- Right half of a toy puppy's tail. Pulling the tail back 12° works a switch; a spring returns it.
- Datum: pivot axis at the seam between the halves; depth runs outward from the seam.
- Left half: mirror-image rim, with 1.9 mm pins 2.4 mm long at 3 mm back and 14 up, and at 13 ahead and 37 up. The two rims are welded together by ultrasound.
- Trunk: slot 4.5 mm deep for the root; 6.8 mm bearing bore from depth 8.2. A stop edge lies 8.2 to 9.6 mm ahead and 0.2 below the pivot.
- Switch: plunger tip 16.5 ahead and 0.5 below; push it 0.8 to 2.4 mm.
- Torsion spring: 0.9 mm wire, 6.9 mm inside, depth 4.4 to 7.9. Its legs run 6.5 mm ahead: the fixed one 3.9 above at depth 4.9, the moving one 3.9 below at depth 7.4. It must stay wound before the trunk takes the fixed leg.
- Load: 90 N upward on the whole tail.
- 100,000 a year.

The spring sits round the pivot, so the stub has to pass through it and still reach the bearing. It is 6.35 mm across at its tip and runs 3.3 mm into the bore. Half of the 90 N acts 5.7 mm from its root: 45 × 5.7 / 26 = 10 MPa, which suits ABS.

An arm reaches 17.9 mm ahead of the pivot. At 12° its top meets the trunk's stop edge after pushing the plunger about 2 mm, inside the switch's travel.

A 2.9 mm peg takes the moving spring leg and stands 2.8 mm past its centre, so side play can't let the leg slip off. A small catch above the pivot holds the fixed leg during assembly. It stands 0.15 mm off the wire's running position, so it is idle once the trunk takes over.

The half is moulded with a 1.5 mm wall. The arm is solid at each end of its pocket, some 4 mm thick, but sinks there are out of sight. Two posts have 2 mm holes for the other half's pins. The pins need only 3 mm of depth, but beyond that the posts would be solid, 3.9 mm across, and would leave sink marks on the tail's skin. So the holes go on down to the skin, 4 mm deep in the lower post and 6.5 mm in the upper one, which leaves it about 1.6 mm. The posts' own walls are 1 mm there, under two thirds of the skin.

The pins have 0.1 mm of play and only locate the halves; the weld holds them. Two flat rims would give the weld nothing to melt first, so this one has a ridge all round the tail's wall, 0.5 mm wide at its foot and 0.25 mm high, stepped to a 0.2 mm crest. The left half's rim stays flat.

The model, in build123d:

```python
"""Tail right, in the puppy's own axes: x runs back and y up, the pivot is at (74.5, 68) and the seam at z = 0.
It is drawn with its depth along +z and mirrored at the end, so the finished half lies at negative z, but for the ridge that the weld melts.
HEAD, FACE_*, NOSE_* and face() belong to the puppy's head and play no part here."""

import math
from functools import cache
from build123d import *

THIN = 1.6
DRAFT, SKIN_DRAFT = 0.7, 1.5
HEAD = ((0, -41, 3.6), (16, -39, 3.5), (32, -33, 3.3), (40.5, -18, 3.1), (38.5, 0, 2.9), (34, 15, 2.8), (28, 29.5, 2.8), (17, 42, 2.8), (0, 47, 2.9))
FACE_APEX, FACE_HIGH = (0, -16), 36
FACE_SWELLS = ((0, 2, 60, 15, -3.5), (0, 26, 60, 19, 5.5), (0, -43, 60, 16, -7))  # bridge, forehead, chin
NOSE_Y = -16.5
NOSE_SIZE = (20.5, 12.5)
NOSE_FLOOR = 26
TAIL = ((76.5, 69, 8.3, 5.5), (77.5, 82, 8.4, 5.8), (76, 92, 8.2, 6.6), (70.5, 100, 8.2, 7.7), (61.5, 105, 8.5, 8.5))
TAIL_HEEL, TAIL_HEEL_SLOPE, TAIL_ROOT = (77, 77), 29, 4.2
TAIL_PIVOT = (74.5, 68)
TAIL_STUB = 6.5
TAIL_BEARING = 8.2
TAIL_ARM = (56.6, 60.4, 65.8)
TAIL_WIRE = 0.9
TAIL_COIL_R = 3.9
TAIL_PEG = (5.5, 3, 10.2)
TAIL_CATCH = (3.7, 1.6)


def step(start, length, angle):
    return (start[0] + length * math.cos(math.radians(angle)), start[1] + length * math.sin(math.radians(angle)))


def bearing(a, b):
    return math.degrees(math.atan2(b[1] - a[1], b[0] - a[0]))


SLOPE, LEAN = math.tan(math.radians(DRAFT)), math.tan(math.radians(SKIN_DRAFT))
HEAD_RIM = HEAD + tuple((-x, y, n) for x, y, n in HEAD[-2:0:-1])
TAIL_LEDGE = TAIL_PIVOT[1] + TAIL_COIL_R + TAIL_WIRE / 2


def Post(d, root, tip, lead=0.0, flare=0.0, draft=True, mode=Mode.ADD):
    """A round post or hole along z, d across at its tip and drafted from its root. lead chamfers the tip, flare the root."""
    way, r = math.copysign(1, tip - root), d / 2
    wide = r + SLOPE * abs(tip - root) * draft
    start = [(wide + flare, root), (wide, root + way * flare)] if flare else [(wide, root)]
    end = [(r, tip - way * lead), (r - lead, tip)] if lead else [(r, tip)]
    return BasePartObject(turned([(0, root), *start, *end, (0, tip)]), mode=mode)


def Slab(outline, root, tip, draft=True, mode=Mode.ADD):
    """An outline carried along z from root to tip, shrinking by the draft."""
    face = outline.faces()[0].moved(Pos(0, 0, root))
    face = face if face.normal_at().Z * (tip - root) > 0 else -face
    return BasePartObject(Solid.extrude_taper(face, (0, 0, tip - root), DRAFT) if draft else Solid.extrude(face, (0, 0, tip - root)), mode=mode)


def Rib(x0, x1, y0, y1, root, tip, draft=True, mode=Mode.ADD):
    """A rectangular rib or notch along z with these sides at its tip."""
    g = SLOPE * abs(tip - root) * draft
    return Slab(polygon([(x0 - g, y0 - g), (x1 + g, y0 - g), (x1 + g, y1 + g), (x0 - g, y1 + g)]), root, tip, draft, mode)


def polygon(points):
    return Face(Wire.make_polygon(points))


def turned(profile):
    """The solid that a profile of (radius, z) sweeps round z."""
    return Solid.revolve(polygon([(r, 0, z) for r, z in profile]), 360, Axis.Z)


def belt(circles, grow=0.0):
    """The outline that runs anticlockwise round circles (x, y, radius); a negative radius is a hollow corner."""
    circles = [(x, y, r + grow) for x, y, r in circles]
    pairs = list(zip(circles, circles[1:] + circles[:1]))
    normals = [bearing(a, b) - math.degrees(math.acos((a[2] - b[2]) / math.dist(a[:2], b[:2]))) for a, b in pairs]
    edges = []
    for k, (a, b) in enumerate(pairs):
        sweep = (normals[k] - normals[k - 1]) % 360 - 360 * (a[2] < 0)
        edges.append(Edge.make_three_point_arc(*(step(a, a[2], normals[k] - sweep * f) for f in (1, 0.5, 0))))
        edges.append(Edge.make_line(step(a, a[2], normals[k]), step(b, b[2], normals[k])))
    return Face(Wire(edges))


def oval_slab(x, y, a, b, wide, narrow):
    """An elliptic body with these half sizes at z = narrow, drafted from z = wide."""
    grown = ((abs(wide - narrow) * SLOPE, wide), (0, narrow))
    return Solid.make_loft([Wire([Edge.make_ellipse(a + g, b + g)]).moved(Pos(x, y, z)) for g, z in grown], ruled=True)


def rings(rim, apex, high, inset=0.0, full=None, swells=(), flat=None, around=24, count=12):
    """The contours of a smooth mound over the closed outline rim (x, y, fullness: 2 is elliptic, 4 boxy), highest at apex.
    swells: (x, y, reach in x, reach in y, rise). flat: it eases into a plateau at that height. inset: so far under that skin, and from 1 below the rim."""
    centre, ease = Vector(*apex), 4
    laps = rim * 3 + rim[:1]  # the middle lap is smooth all round
    steps = [math.dist(a[:2], b[:2]) for a, b in zip(laps, laps[1:])]
    outline = Edge.make_spline([(p[0], p[1], (full or p[2]) / 1000) for p in laps], parameters=[sum(steps[:k]) for k in range(len(laps))])
    spokes = [(Vector(p.X, p.Y) - centre, 1000 * p.Z) for p in (outline @ ((1 + i / around) / 3) for i in range(around))]
    pace = math.sqrt(2 * around / sum(power for _, power in spokes))
    last = math.asin(((flat + 0.8 * ease) / high) ** (1 / pace)) if flat else math.radians(87.5)

    def point(i, t):
        spoke, power = spokes[i % around]
        p = centre + spoke * (math.sqrt(1 - t ** power) * (1 - LEAN * t * high / spoke.length))
        z = t * (high + sum(rise * math.exp(-((p.X - x) / a) ** 2 - ((p.Y - y) / b) ** 2) for x, y, a, b, rise in swells))
        return Vector(p.X, p.Y, z - max(z - flat + ease, 0) ** 2 * 0.8 / (1.8 ** 2 * ease) if flat else z)

    for j in range(count):
        t = math.sin(last * j / (count - 1)) ** pace
        ring = [point(i, t) for i in range(around)]
        normals = [(point(i + 1, t) - point(i - 1, t)).cross(point(i, t + 1e-5) - p).normalized() for i, p in enumerate(ring)]
        ring = [p - n * math.copysign(inset, normals[0].dot(ring[0] - centre)) for p, n in zip(ring, normals)]
        if j == 0:
            ring = [Vector(p.X, p.Y, -1.0 * bool(inset)) for p in ring]
        if j == count - 1:
            ring = [Vector(p.X, p.Y, flat - inset if flat else sum(q.Z for q in ring) / around) for p in ring]
        yield Wire([Edge.make_spline(ring, periodic=True, parameters=list(range(around + 1)))])


def mound(*shape, **sizes):
    return Solid.make_loft(list(rings(*shape, **sizes)))


def beyond(point, normal):
    """All that lies on one side of a plane."""
    return Solid.make_box(400, 400, 200).moved(Location(Plane(origin=point, z_dir=normal)) * Pos(-200, -200, 0))


@cache
def face(inset=0.0):
    pocket = oval_slab(0, NOSE_Y, NOSE_SIZE[0] + 0.15 + inset, NOSE_SIZE[1] + 0.15 + inset, FACE_HIGH + 6, NOSE_FLOOR - inset)
    return mound(HEAD_RIM, FACE_APEX, FACE_HIGH, inset, swells=FACE_SWELLS, around=32, count=16) - pocket


def tail_root(grow=0.0, pulls=(0,)):
    """The outline of the tail's root, over these angles of pull."""
    return belt([(*TAIL_PIVOT, 5), *((*step(TAIL_PIVOT, 12.2, 79 - pull), 4.6) for pull in pulls)], grow)


@cache
def tail(inset=0.0):
    spine = Edge.make_spline([r[:2] for r in TAIL])
    sizes = Edge.make_spline([(10 * k, r[2], r[3]) for k, r in enumerate(TAIL)])
    stations = [(spine @ (k / 11), spine % (k / 11), (sizes @ (k / 11)).Y - inset, (sizes @ (k / 11)).Z - inset) for k in range(12)]
    end, way, deep, wide = stations[-1]
    stations += [(end + way * deep * math.sin(t), way, deep * math.cos(t), wide * math.cos(t)) for t in map(math.radians, (20, 38, 54, 68, 79, 86))]
    wires = []
    for p, way, deep, wide in stations:
        across = Vector(-way.Y, way.X)
        wires.append(Wire([Edge.make_ellipse(deep, min(wide, deep - 0.001), Plane(origin=p - Vector(0, 0, 2 * LEAN * wide), x_dir=across, z_dir=way))]))
    down = Vector(*step((0, 0), 1, 270 - TAIL_HEEL_SLOPE))
    horn = Solid.make_loft(wires) - beyond(Vector(*TAIL_HEEL) - down * inset, down + Vector(0, 0, SLOPE))
    root = Solid.extrude_taper(tail_root(-inset).moved(Pos(0, 0, -2)), (0, 0, TAIL_ROOT + 2 - inset), DRAFT)
    return horn.fuse(root) - beyond((0, 0, -1.0 * bool(inset)), (0, 0, -1))


TAIL_PINS = (TAIL[1][:2], TAIL[4][:2])
SPRING_PEG = (TAIL_PIVOT[0] - TAIL_PEG[0], TAIL_PIVOT[1] - TAIL_COIL_R - TAIL_WIRE / 2 - TAIL_PEG[1] / 2)


@cache
def tail_half():
    tip, low, top = TAIL_ARM
    with BuildPart() as posts:
        with Locations(*TAIL_PINS):
            Post(3.8, 10, 0)
    with BuildPart() as half:
        add(tail())
        Slab(polygon([(tip, top), (tip, top - 2.5), (tip + 5, low), (TAIL_PIVOT[0] - 1, low), (TAIL_PIVOT[0] - 1, top)]), 0, TAIL_ROOT)  # arm for the stop and the switch
        Rib(tip + 5, TAIL_PIVOT[0] - 5.5, low + THIN, top - THIN, 0, TAIL_ROOT - THIN, mode=Mode.SUBTRACT)
        add(tail(1.5) - posts.part, mode=Mode.SUBTRACT)
        with Locations(TAIL_PIVOT):
            Post(TAIL_STUB - 0.15, TAIL_ROOT - 0.5, TAIL_BEARING + 3.3, lead=0.4)
            Post(2.6, 0, TAIL_BEARING + 3.3 - THIN, mode=Mode.SUBTRACT)
    return half.part


with BuildPart() as half:
    add(tail_half())
    for at, deep in zip(TAIL_PINS, (4, 6.5)):  # down to the skin, so that the posts don't sink it
        with Locations(at):
            Post(2, 0, deep, flare=0.2, draft=False, mode=Mode.SUBTRACT)
    with Locations(SPRING_PEG):
        Post(TAIL_PEG[1] - 0.08, TAIL_ROOT - 1, TAIL_PEG[2], lead=0.2)
    # A catch holds the spring wound until the tail is in the trunk
    Rib(TAIL_PIVOT[0] - TAIL_CATCH[0], TAIL_PIVOT[0] - TAIL_CATCH[1], TAIL_LEDGE + 0.15, TAIL_LEDGE + 1.9, TAIL_ROOT - 1, TAIL_ROOT + 1.3, draft=False)
    # A ridge round the middle of the wall, stepped to a narrow crest, for the ultrasonic weld to melt
    for edge, high in ((0.5, 0.12), (0.65, 0.25)):
        layer = Solid.make_box(60, 70, 0.4).moved(Pos(40, 50, -high))
        add((tail(edge) & layer).solid() - tail(1.5 - edge))
    mirror(about=Plane.XY, mode=Mode.REPLACE)

result = half.part
```
